For upright pictures a folding camera stands on a tripod by its opened bed, a leather-covered steel tray. This piece takes the tripod's screw.

- Thread: 1/4-20, open from end to end, as a release cable with a 4.6 mm end fitting is also passed through it.
- Bed: sheet 0.8 mm thick with a 9.1 mm hole; leather 0.5 mm thick outside, with an 11.7 mm hole.
- The tripod's plate, 30 mm across or more, must rest on the leather and not rock on this piece.
- Load: the camera's 14 N acts about 80 mm to one side, a tipping moment of 1.1 N m.
- Used outdoors, screwed on and off often.

20,000 are needed each year.

Sheet of 0.8 mm holds less than one turn of a 1.27 mm pitch, so the thread needs its own bush. It is turned from brass bar and tapped right through in one set-up, then blackened. Brass cuts cleanly and solders to the steel.

The body is 9 mm across, which leaves 1.3 mm of wall outside the thread's major diameter, and the full length of 6.5 mm gives five turns. The open thread lets the 4.6 mm cable end through.

Inside the sheet is a flange of 11.5 mm, 1 mm thick. From it the body reaches 1.3 mm outward, through sheet and leather, and ends level with the leather, so a tripod's plate bears on both. The leather's hole of 11.7 mm leaves a ring of sheet 1.35 mm wide bare round the body, so the leather's designer is asked for a hole of 9.2 mm. The flange also gives the solder a ring of about 39 mm².

The tipping moment, taken over the plate's 15 mm radius, pulls with 1100 / 15 = 73 N. On that ring of solder alone this would be 1.9 MPa, a low load for soft solder.

Tightening the screw pulls much harder. A firm turn of 1 N m gives about 1000 / (0.2 × 6.35) = 790 N. With a flange outside the sheet, the solder ring would carry this wherever the leather stands even slightly above the flange: 20 MPa, while soft solder creeps under a lasting load of a few MPa. The screw could then draw the piece out of the bed. So the flange is inside, where the screw pulls it against the steel. Round the 9 mm body the pull shears 1 mm of brass with 790 / (π × 9 × 1) = 28 MPa, which brass carries easily.

The solder only keeps the piece from turning, and from being pushed in as the screw is started. If it took the whole turn of 1 N m, at the ring's mean radius of 5.15 mm, that would be 1000 / (39 × 5.15) = 5 MPa, a short load that soft solder bears.

The model, in CadQuery:

```python
"""Bed socket."""

import cadquery as cq

TRIPOD_D = 6.35
SOCKET_D = 9
SOCKET_L = 6.5
SOCKET_RING = 11.5
BED_SKIN = 0.5
BED_SHEET = 0.8
FLANGE_T = 1


result = (
    cq.Workplane("XY", origin=(0, 0, -BED_SKIN))
    .circle(SOCKET_D / 2)
    .extrude(BED_SKIN + BED_SHEET)
    .edges("<Z")
    .fillet(0.3)
    # the flange lies inside the sheet, so that the screw pulls it against the steel
    .faces(">Z")
    .workplane()
    .circle(SOCKET_RING / 2)
    .extrude(FLANGE_T)
    .faces(">Z")
    .workplane()
    .circle(SOCKET_D / 2)
    .extrude(SOCKET_L - BED_SKIN - BED_SHEET - FLANGE_T)
    .faces(">Z")
    .workplane()
    .hole(TRIPOD_D)
)
```
